A small indoor balancing robot drives each wheel straight from a flat motor whose outer shell turns. This part joins that shell to the tyre.

- Motor shell: 50 mm across. Its outer face has four M3 threads, 5.2 mm deep, on a 12 mm circle, and six 10 mm air holes centred 16 mm from the axis, the first 30 degrees from a thread.
- Motor leads pass behind the shell: nothing may reach more than 13 mm inboard of its outer face.
- Tyre: 120 mm outside, 16.5 mm wide, 113 mm bore, to be stretched by 1 mm. Inside, at mid-width, it has twelve lugs, each 15 degrees long, 1.6 mm high and 6.4 mm wide at the root, with 45 degree flanks.
- Loads: 20 N sideways at the rim, 0.18 N·m of drive.
- The motor can lose 4 W and needs its air.

Ten a year.

To keep the wheel close to the leg, I let it swallow the motor. A cup 50.4 mm across and 11.1 mm deep takes the shell and stays clear of the leads. Its floor is 5.4 mm thick, so M3 × 10 countersunk screws reach 4.6 mm into the shell. Six 10 mm holes lie over the motor's own and let air through.

The rim is 114 mm across, which gives the tyre its stretch. It is 3 mm thick, with 1.4 mm left under the lug pockets.

Six spokes, 5 mm wide and 9 mm deep, join rim and cup. If one alone took the 20 N knock, it would see 20 × 28 / 67.5 = 8.3 MPa, which PETG bears easily. Their corners are rounded by 5 mm.

The wheel prints with the spokes down and the cup open upward. The pockets' 45 degree flanks then need no support.

The part in CadQuery (millimetres):

```python
"""Wheel. A rim on six spokes, round a cup that takes the motor's bell, its turning shell.

z = 0 is the inboard face, where the cup opens; the shell's outer face lies on the cup's floor, at z = 11.1. The wheel prints the other way up.
"""

import cadquery as cq

M3_CLEAR = 3.4
SUNK_HEAD_D = 6.8
LEAD_IN = 0.3
CAP_X = 78.3
LINK_T = 8.3
LINK_GAP, HIP_GAP = 1.4, 0.5
PIVOT_W = 5.0
PIVOT_FLANGE_T = 1.1
THIGH_X = CAP_X + HIP_GAP  # this and the leg's sizes below place the motor's base, MOTOR_X from the robot's middle
OUTER_X = THIGH_X + LINK_T + LINK_GAP
FLANGE_FLOAT = 0.3
KNEE_STACK = 2 * PIVOT_W
SPOT_DEPTH = (LINK_T + FLANGE_FLOAT + 2 * PIVOT_FLANGE_T - KNEE_STACK) / 2
RUN_GAP = LINK_GAP - PIVOT_FLANGE_T + SPOT_DEPTH - FLANGE_FLOAT
SHIM_T = 0.3
SHANK_L = LINK_T + RUN_GAP - SHIM_T  # from the inboard face of the leg's outer link to the motor's base
MOTOR_D = 50.0
MOTOR_H = 19.2
BELL_PCD = 12.0
WHEEL_X, WHEEL_D, WHEEL_W = 105.0, 120.0, 16.5
TYRE_T = 3.0
LUGS, LUG_ARC, LUG_W, LUG_H = 12, 15.0, 6.4, 1.6  # inside the tyre, in pockets of the rim
RIM_T, HUB_WALL, SPOKES, SPOKE_W, SPOKE_H = 3.0, 2.2, 6, 5.0, 9.0
MOTOR_X = OUTER_X + SHANK_L
BELL_SUNK = MOTOR_X + MOTOR_H - WHEEL_X


def lugs(radius):
    """They stand inward from that radius, with flanks at 45 degrees, and keep the tyre from creeping round or off its rim."""
    mid = WHEEL_W / 2
    wide, narrow = LUG_W / 2 + LUG_H, LUG_W / 2 - LUG_H
    lug = (
        cq.Workplane("XZ")
        .polyline([
            (radius + LUG_H, mid - wide),
            (radius + LUG_H, mid + wide),
            (radius - LUG_H, mid + narrow),
            (radius - LUG_H, mid - narrow),
        ])
        .close()
        .revolve(LUG_ARC, (0, 0), (0, 1))
        .val()
    )
    return (
        cq.Workplane("XY")
        .polarArray(0, -LUG_ARC / 2, 360, LUGS)
        .eachpoint(lambda loc: lug.moved(loc))
    )


rim, cup = WHEEL_D / 2 - TYRE_T, MOTOR_D / 2 + 0.2

gaps = (
    cq.Sketch()
    .circle(rim - RIM_T)
    .circle(cup + HUB_WALL, mode="s")
    .parray(rim / 2, 0, 360, SPOKES)
    .rect(rim, SPOKE_W, mode="s")
    .reset()
    .vertices()
    .fillet(SPOKE_W)
)

wheel = (
    cq.Workplane("XY")
    .circle(rim)
    .extrude(WHEEL_W)
    .edges("%CIRCLE")
    .chamfer(LEAD_IN)
    .faces("<Z")
    .workplane()
    .circle(cup)
    .cutBlind(-BELL_SUNK)
    .faces("<Z")
    .edges(cq.selectors.RadiusNthSelector(0))
    .chamfer(LEAD_IN)
    .faces("<Z")
    .workplane()
    .circle(rim - RIM_T)
    .circle(cup + HUB_WALL)
    .cutBlind(-(WHEEL_W - SPOKE_H))
    .cut(cq.Workplane("XY").placeSketch(gaps).extrude(WHEEL_W))
    .cut(lugs(rim))
)

result = (
    wheel.faces(">Z")
    .workplane(origin=(0, 0, WHEEL_W))
    .polarArray(BELL_PCD / 2, 0, 360, 4)
    .cskHole(M3_CLEAR, SUNK_HEAD_D, 90)
    .polarArray(17, 180 / SPOKES, 360, SPOKES)  # air for the motor
    .hole(10)
)
```
